This panel closes the body round a yard tractor's right front tyre, from the roof down to the skirt, and 40 are needed a year. From the wheel's centre, with "back" toward the vehicle's middle and "out" from its centre line: the tyre's radius is 500 mm, it is 315 wide and centred 1,050 out, rises 60 and steers up to 34° about a kingpin 875 out; a rolled lip, 1,105 across outside and from 1,135 to 1,235 out, is centred 60 up; the roof's edge runs 1,100 out and 710 up, from 150 back to 50 ahead, then slopes to 1,225 out, 468 back, 560 up, and on down to 585 back, 505 up; the side deck's corner is 1,115 out, 750 back, 505 up; the skirt's filler ends 1,175 out and 666 back, from 318 up to 282 down, below the skirt's crease, which is 1,172 out and 335 up; the nose's panel begins 1,125 out, 236 ahead, 560 up. Nothing may pass 1,275 out, and it meets stones, spray and people leaning on it.

Forty a year don't repay a press tool, so the arch is four flat facets folded from one blank of 2.5 mm S235. That sheet resists dents and welds easily to roof, lip and nose.

The main facet stands upright, 1,225 mm out, and drops behind the tyre as a strip about 30 wide. From it one facet turns inward by about 34° to meet skirt and deck. Another leans in by about 40°, over the wheel, to the roof's edge. Ahead of the wheel's centre a fourth folds in from this shoulder to the nose's panel, 100 mm further in.

The opening is cut to a radius of 553, which leaves 0.5 mm round the lip for welding. Because lip and cut are centred 60 above the wheel, a tyre at full rise lies concentric with them and, straight ahead, keeps about 50 mm all round. Steered by about 5°, its outer shoulder reaches about 520 from the wheel's centre at the lip's inner edge, so that about 30 mm is left there. The outer face ends at 1,227.5, well inside the width limit.

The model, in CadQuery:

```python
"""Front arch right. x runs out from the vehicle's centre line, y forward and z up; the origin is on the floor midway between the axles,
so that the wheel's centre lies at y = 2150, z = 500."""

import math
import cadquery as cq

WHEELBASE = 4300
AXLE_Y = WHEELBASE / 2
SHELL_T = 2.5
SHELL_R = 3
TOP_Z, BELT_Z, DECK_Z, SILL_Z = 1210, 1060, 1005, 218
FRONT_ARCH_X = 1225
HUMP_X = 780
BAY_Y = 1400
LIP_R = 550
LIP_Z = 560
LIP_CUT = LIP_R + SHELL_T + 0.5
SKIRT = [(1062, DECK_Z), (1115, DECK_Z), (1172, 835), (1137, 430), (1157, SILL_Z), (1085, SILL_Z)]  # x, z from top to bottom
FILLER_X = 1175
TROUGH_X = 700


class Via(tuple):
    """A point of a facet's outline through which an arc runs."""


def normal_of(facet):
    corners = [cq.Vector(p) for p in facet]
    return sum((a.cross(b) for a, b in zip(corners, corners[1:] + corners[:1])), cq.Vector()).normalized()


def sides_of(facet):
    return list(zip(facet, facet[1:] + facet[:1]))


def way_of(side):
    return (cq.Vector(side[1]) - cq.Vector(side[0])).normalized()


def fold(facets, t, r, skin):
    """Sheet metal. Facets run anticlockwise seen from the side that the sheet lies on; each is bent from an earlier one along the edge
    that they share. The edges shared with the skin around them stand back where the sheets would cross."""
    def angle(facet, other, side):
        n, m = normal_of(facet), normal_of(other)
        return math.atan2(n.cross(m).dot(way_of(side)), n.dot(m))

    bends = [next((j, i, side[::-1]) for j in range(i) for side in sides_of(facets[i]) if side[::-1] in sides_of(facets[j])) for i in range(1, len(facets))]
    bent = {s for *_, side in bends for s in (side, side[::-1])}
    trimmed = {}
    sheets = []
    for facet in facets:
        normal, lines = normal_of(facet), []
        for side in sides_of(facet):
            other = next((f for f in (*facets, *skin) if side[::-1] in sides_of(f)), None)
            a = angle(facet, other, side) if other else 0
            if side in bent:
                back = (r + t * (a < 0)) * math.tan(abs(a) / 2)
            else:
                back = t * math.tan(max(-a, 0) / 2)
            lines.append((normal.cross(way_of(side)), back))
        corners = []
        for p, (m, u), (n, v) in zip(facet, lines[-1:] + lines[:-1], lines):
            c = m.dot(n)
            corners.append(cq.Vector(p) + (m * (u - c * v) + n * (v - c * u)) * (1 / (1 - c * c)))
        trimmed.update(zip(sides_of(facet), sides_of(corners)))

        plane = cq.Plane(origin=corners[0], xDir=corners[1] - corners[0], normal=normal)
        flat = [plane.toLocalCoords(c).toTuple()[:2] for c in corners]
        outline = cq.Workplane(plane).moveTo(*flat[0])
        for k in range(1, len(facet)):
            if isinstance(facet[k], Via):
                outline = outline.threePointArc(flat[k], flat[k + 1])
            elif not isinstance(facet[k - 1], Via):
                outline = outline.lineTo(*flat[k])
        sheets.append(outline.close().extrude(t))

    for j, i, side in bends:
        a, normal, way = angle(facets[j], facets[i], side), normal_of(facets[j]), way_of(side)
        start = trimmed[side][0]
        spans = [sorted((p - start).dot(way) for p in trimmed[s]) for s in (side, side[::-1])]
        ends = [(cq.Vector(p) - start).dot(way) for p in side]
        low, high = max(spans[0][0], spans[1][0], ends[0]), min(spans[0][1], spans[1][1], ends[1])
        axis_y, axis_way = (-r, 1) if a > 0 else (r + t, -1)
        sheets.append(
            cq.Workplane(cq.Plane(origin=start + way * low, xDir=way, normal=way.cross(normal)))
            .rect(high - low, t, centered=False)
            .revolve(abs(math.degrees(a)), (0, axis_y, 0), (axis_way, axis_y, 0))
        )

    part = sheets[0]
    for sheet in sheets[1:]:
        part = part.union(sheet)
    return part


def at_height(a, b, z):
    """The point of the line through a and b whose last coordinate is z."""
    return tuple(p + (q - p) * (z - a[-1]) / (b[-1] - a[-1]) for p, q in zip(a, b))


def lip_y(z):
    """How far from the axle the panels meet the lip at that height."""
    return math.sqrt(LIP_CUT ** 2 - max(z - LIP_Z, 0) ** 2)


LIP_TOP = LIP_Z + LIP_CUT
FLANK = [(SKIRT[1][0], BAY_Y), (FRONT_ARCH_X, 1565)]  # x, y of the front arch's rear facet


def flank_y(x):
    return at_height(FLANK[0][::-1], FLANK[1][::-1], x)[0]


def lip(z, way=-1):
    return (FRONT_ARCH_X, AXLE_Y + way * lip_y(z), z)


def make_front_arch_right():
    x, ridge_x, foot_z = FRONT_ARCH_X, 1100, 230
    foot, heel, inner_heel = (*FLANK[0], DECK_Z), (*FLANK[1], DECK_Z), (TROUGH_X, FLANK[1][1], DECK_Z)
    ridge, ridge_end = (ridge_x, 2000, TOP_Z), (ridge_x, 2200, TOP_Z)
    corner = (x, *at_height(heel, ridge, BELT_Z)[1:])
    inner_ridge, corner_foot = (HUMP_X, ridge[1], TOP_Z), (*FLANK[1], foot_z)
    crown = Via((at_height((x, BELT_Z), (ridge_x, TOP_Z), LIP_TOP)[0], AXLE_Y, LIP_TOP))
    valley, flare, flare_top = (x - 100, lip(BELT_Z, 1)[1], BELT_Z), (x, 2620, BELT_Z), (ridge_x, 2620, TOP_Z)
    splay = (x - valley[0]) / (flare[1] - valley[1])
    valley_top = (ridge_x - splay * (flare[1] - ridge_end[1]), ridge_end[1], TOP_Z)

    top = [inner_ridge, ridge, ridge_end, valley_top]
    slope, toe = [inner_heel, heel, corner, ridge, inner_ridge], [(TROUGH_X, BAY_Y, DECK_Z), foot, heel, inner_heel]
    cap = [valley, flare, flare_top, valley_top]
    arch = [[corner, heel, corner_foot, lip(foot_z), lip(LIP_Z), Via(lip(880)), lip(BELT_Z)],
            [foot, (FILLER_X, flank_y(FILLER_X), SKIRT[2][1]), (FILLER_X, flank_y(FILLER_X), foot_z), corner_foot, heel],
            [corner, lip(BELT_Z), crown, lip(BELT_Z, 1), ridge_end, ridge],
            [lip(BELT_Z, 1), valley, valley_top, ridge_end]]
    return fold(arch, SHELL_T, SHELL_R, [top, slope, toe, cap])


result = make_front_arch_right()
```
